This is the right rear corner column of a delivery robot's cabin. The datum is the floor between the drive wheels: x to the right, y to the rear, z up.

It stands on a floor plate at z 248 and carries a roof plate at 940. Both have a hole for an M4 screw at x 179, y 135. Two shelves press their side flanges against it at x 162; their M4 nuts are inside the flanges, at y 147, z 273 and 647, so those screws come from the right. On its rear face, y 160, straps and a cover are screwed on with M4 at x 174, z 305, 337, 487, 607, 711, 861 and 900. A side panel's tabs rest against it at y 142, with M4 screws from behind at x 194, z 297, 540 and 880. The panel's inside is at x 202.

It carries about 150 N up or down. Number: 2,000 a year.

All the faces that it offers run straight from floor to roof, so one extruded section gives them all: 6063-T6, cut to 692 mm and black anodised. I keep the section open, so the die needs no core.

The rear wall is 5 mm thick, because seven M4 threads go straight into it. A 4 mm flange reaches out to x 199 for the side panel's tabs and is tapped too. A 4 mm leg at x 162 meets the shelves.

Floor and roof each need a thread in the end of the profile. A solid bead, about 11 x 8 mm, runs along the section at x 179, y 135 and is drilled and tapped M4 at both ends.

The shelf screws sit inside the section, behind its 3 mm outer wall. An 8.5 mm hole there, opposite each screw, lets the screw and its key through.

The part in FreeCAD (millimetres):

```python
"""Right upright."""

import math
import FreeCAD as App
import Part
from FreeCAD import Vector

HALF_D = 220
CORNER = 75
WALL = 3
SIDE_END = HALF_D - CORNER  # seam of side and rear shells
PLATE = 4
THREAD_DEPTH = 14
DRILL_DEPTH = 18
FLOOR_Z, ROOF_Z, SHELF_ZS = 244, 940, (287, 661)
FRAME_X = 162
FRAME_REAR = 160
FLANGE_HOLE = 14
SHELF_SCREW_YS, KEY_HOLE = (-119, -83, 147), 8.5
STRAP_ZS = (50, 200)
UPRIGHT_X, UPRIGHT_SCREW_X, REAR_SCREW_ZS = 186, 174, (305, 607, 900)
PORT_D = 3.3
UPRIGHT_PORT = (179, 135)
SIDE_SCREW_X = 194
SIDE_SCREW_ZS = (297, 540, 880)
FLOOR_TOP = FLOOR_Z + PLATE
WEB = 4
UP = Vector(0, 0, 1)
DOWN = Vector(0, 0, -1)
REAR = Vector(0, 1, 0)
RIGHT = Vector(1, 0, 0)
LEFT = Vector(-1, 0, 0)


def tan(degrees):
    return math.tan(math.radians(degrees))


def along_z(points, z0, z1, radius=0):
    corners = [Vector(x, y, z0) for x, y in points]
    face = Part.Face(Part.makePolygon(corners + corners[:1]))
    solid = face.extrude(UP * (z1 - z0))
    if radius:
        solid = solid.makeFillet(radius, [e for e in solid.Edges if e.BoundBox.ZLength > 1])
    return solid


def holes(body, places, d, depth):
    """Each place lies on the face and looks out of it."""
    return body.cut([Part.makeCylinder(d / 2, depth, point, way * -1) for point, way in places])


def blind_holes(body, places, d, depth):
    body = holes(body, places, d, depth)
    return body.cut([Part.makeCone(d / 2, 0, d / 2 / tan(59), point - way * depth, way * -1)
                     for point, way in places])


def blind_threads(body, places, d, core):
    body = holes(body, places, d, THREAD_DEPTH)
    return blind_holes(body, places, core, DRILL_DEPTH)


SIDE_TABS = [(Vector(SIDE_SCREW_X, SIDE_END, z), REAR) for z in SIDE_SCREW_ZS]


def port_ends(ports):
    return [at for x, y in ports for at in ((Vector(x, y, FLOOR_TOP), DOWN), (Vector(x, y, ROOF_Z), UP))]


STRAPS = [shelf + z for shelf in SHELF_ZS for z in STRAP_ZS]


def upright_section():
    (px, py), port, inner, seat, tip = UPRIGHT_PORT, 4.2, UPRIGHT_X - 3, SIDE_END - WALL, SIDE_SCREW_X + 5
    return [(FRAME_X, 136), (FRAME_X + WEB, 136), (FRAME_X + WEB, FRAME_REAR - 5), (inner, FRAME_REAR - 5), (inner, py + port), (px - port, py + port), (px - port, py - port),
            (UPRIGHT_X, py - port), (UPRIGHT_X, seat - WEB), (tip, seat - WEB), (tip, seat), (UPRIGHT_X, seat), (UPRIGHT_X, FRAME_REAR), (FRAME_X, FRAME_REAR)]


def make_right_upright():
    upright = along_z(upright_section(), FLOOR_TOP, ROOF_Z, 0.6)
    upright = blind_threads(upright, port_ends([UPRIGHT_PORT]), 4, PORT_D)
    upright = holes(upright, [(Vector(UPRIGHT_SCREW_X, FRAME_REAR, z), REAR) for z in (*REAR_SCREW_ZS, *STRAPS)], 4, 5)
    upright = holes(upright, [(Vector(FRAME_X, SHELF_SCREW_YS[2], z - FLANGE_HOLE), LEFT) for z in SHELF_ZS], 4.5, WEB)
    upright = holes(upright, [(Vector(UPRIGHT_X, SHELF_SCREW_YS[2], z - FLANGE_HOLE), RIGHT) for z in SHELF_ZS], KEY_HOLE, 3)  # the shelf screws and their key go through here
    upright = holes(upright, [(point - way * WALL, way) for point, way in SIDE_TABS], 4, WEB)
    return upright


result = make_right_upright()
Part.show(result)
```
